- Extra lift for a 300 m underwater vehicle: two alike blocks under the main float, one ahead of the middle and one behind; 80 a year.
- Each must give at least 0.65 kg of net lift in sea water.
- It is attached to the main float's flat underside and goes on and off with it, vertically, between fixed parts.
- Those parts, in mm from the vehicle's middle: a lifting post's head of radius 34, and screw heads reaching in to 88.25 either side of the centre line.
- Lengthwise it must end within 199, to leave room round the tether's plug.
- A cross rod lies 67 from the middle, its top 39 below the main float's underside.
- A 5 mm cable runs lengthwise, 34 to starboard, its centre 15 below that underside. It stays on the vehicle when the float is lifted.

Lift is volume, so the block fills the space that its neighbours leave. It measures 160 × 174 × 37 mm, which passes the post's head by 2 mm and the screw heads by 1.25 mm as the float is lowered. Below, 2 mm remain over the cross rod. These gaps are small, and the float must be lowered straight.

I rout it from rigid foam of 250 kg/m³, a density meant for 300 m. Its 0.986 litres give 0.986 × (1.025 − 0.25) = 0.76 kg of lift.

The cable would run through the block, so a groove 10 mm wide and 26 mm deep is cut along the underside. It leaves 2.5 mm on each side of the cable and 1.5 mm above it. Being open below, it lets the block lift away while the cable stays. The upright corners are rounded at 8 mm.

The part in CadQuery (millimetres):

```python
"""Belly float. Bonded under the float between the rails, its groove down over the sonar's cable.
Drawn upside down: z = 0 is the bonded face and z runs downward, x aft, y to port. The origin is the block's own middle, 116 from the vehicle's."""

import cadquery as cq

POST_HEAD_D = 68
BAY_Y = 152
BAY_R = 65
BELLY_X, BELLY_HALF, BELLY_T, BELLY_GROOVE = (POST_HEAD_D / 2 + 2, 196), BAY_Y - BAY_R, 37, (10, 26)  # they pass the post's head and the duct screws as the float is lowered
SONAR_FRONT = -343
SONAR_SIZE = (105, 114, 62)
SONAR_PLUG = cq.Vector(SONAR_FRONT + SONAR_SIZE[0] + 18, 34, 380)

result = (
    cq.Workplane("XY")
    .rect(BELLY_X[1] - BELLY_X[0], 2 * BELLY_HALF)
    .extrude(BELLY_T)
    .edges("|Z")
    .fillet(8)
    .faces(">Z")
    .workplane(origin=(0, 0, BELLY_T))
    .center(0, -SONAR_PLUG.y)
    .rect(2 * BELLY_X[1], BELLY_GROOVE[0])
    .cutBlind(-BELLY_GROOVE[1])
)
```
